- Ties a toothed belt to the part that it moves. One machine uses it on two drives, so 6,000 a year are needed.
- Belt: round-tooth, 2 mm pitch, 6 mm wide, 1.4 mm thick over the teeth. It is endless and is laid in sideways after the clamp is fitted.
- Datum: the belt's pitch line, and the flat seat on the moved part.
- The belt stands on edge to the seat: 1.2 mm of its width lies below the seat's level and 4.8 mm above.
- Seat: begins 2.4 mm from the pitch line on one drive and 2.5 mm on the other, on the side of the belt's back. It has one 1.7 mm pilot hole, 6 mm from the pitch line.
- Room: 6.2 mm along the belt, and 9.2 mm from the pitch line on the seat's side.
- Pull along the belt: up to 10 N, both ways, without slip.

An endless belt can't be threaded through, so the clamp is a slot open at one side, and the belt drops in edgeways. Two ribs in the slot lie in the gaps beside one belt tooth. They carry the pull by shape, so nothing has to squeeze the belt: 5 N on each rib, over 0.7 x 6 mm, is about 1.2 MPa.

Nylon is tough enough for ribs this small. The mould's core forms slot and ribs in one straight pull, with half a degree of draft.

An ear 2 mm thick lies on the seat and takes one 2.2 mm screw. The belt pulls 6 mm away from that screw and would turn the clamp with 60 N·mm. The jaws therefore reach down past the seat's edge, 0.1 to 0.2 mm from it, and bear there. The body is 5.8 mm long, which fits the 6.2 mm room.

CAD program (CadQuery, mm):

```python
"""Belt clamp. The belt runs along x with its back toward +y; the clamp seats on z = 0."""

import math

import cadquery as cq

SMALL_CLEAR = 2.5
BELT_W = 6
CLAMP_SEAT, CLAMP_REACH, CLAMP_T = 1.2, 6, 2  # the clamp's seat from the belt's edge, and its screw from the belt
DRAFT = 0.5


def clamp_slot():
    """The belt's way through its clamp, between two ribs that lie in the gaps of its teeth."""
    start = -CLAMP_SEAT - 0.1
    height = BELT_W - start
    spread = height * math.tan(math.radians(DRAFT))
    slot = (
        cq.Workplane("YZ")
        .polyline([(-1.05, start), (0.42, start), (0.42 + spread, BELT_W), (-1.05 - spread, BELT_W)])
        .close()
        .extrude(5, both=True)
    )
    # the ribs' flanks run on below the slot's wall, to root them in the jaw
    rib = (
        cq.Workplane("XY", origin=(1, 0, start))
        .polyline([(-0.7, -1.75), (0.7, -1.75), (0.3, -0.35), (-0.3, -0.35)])
        .close()
        .extrude(height, taper=DRAFT)
    )
    return slot.cut(rib).cut(rib.mirror("YZ"))


upper_jaws = cq.Workplane("XY").rect(5.8, 4.6).extrude(BELT_W - CLAMP_SEAT, taper=DRAFT)
lower_jaws = cq.Workplane("XY").rect(5.8, 4.6).extrude(-CLAMP_SEAT - 1.6)
lug = (
    cq.Workplane("XY")
    .moveTo(-2.9, 2.2)
    .lineTo(2.9, 2.2)
    .lineTo(2.9, CLAMP_REACH)
    .threePointArc((0, CLAMP_REACH + 2.9), (-2.9, CLAMP_REACH))
    .close()
    .moveTo(0, CLAMP_REACH)
    .circle((SMALL_CLEAR - 0.1) / 2)
    .extrude(CLAMP_T)
)
clamp = upper_jaws.union(lower_jaws).union(lug).cut(clamp_slot())

result = clamp
```
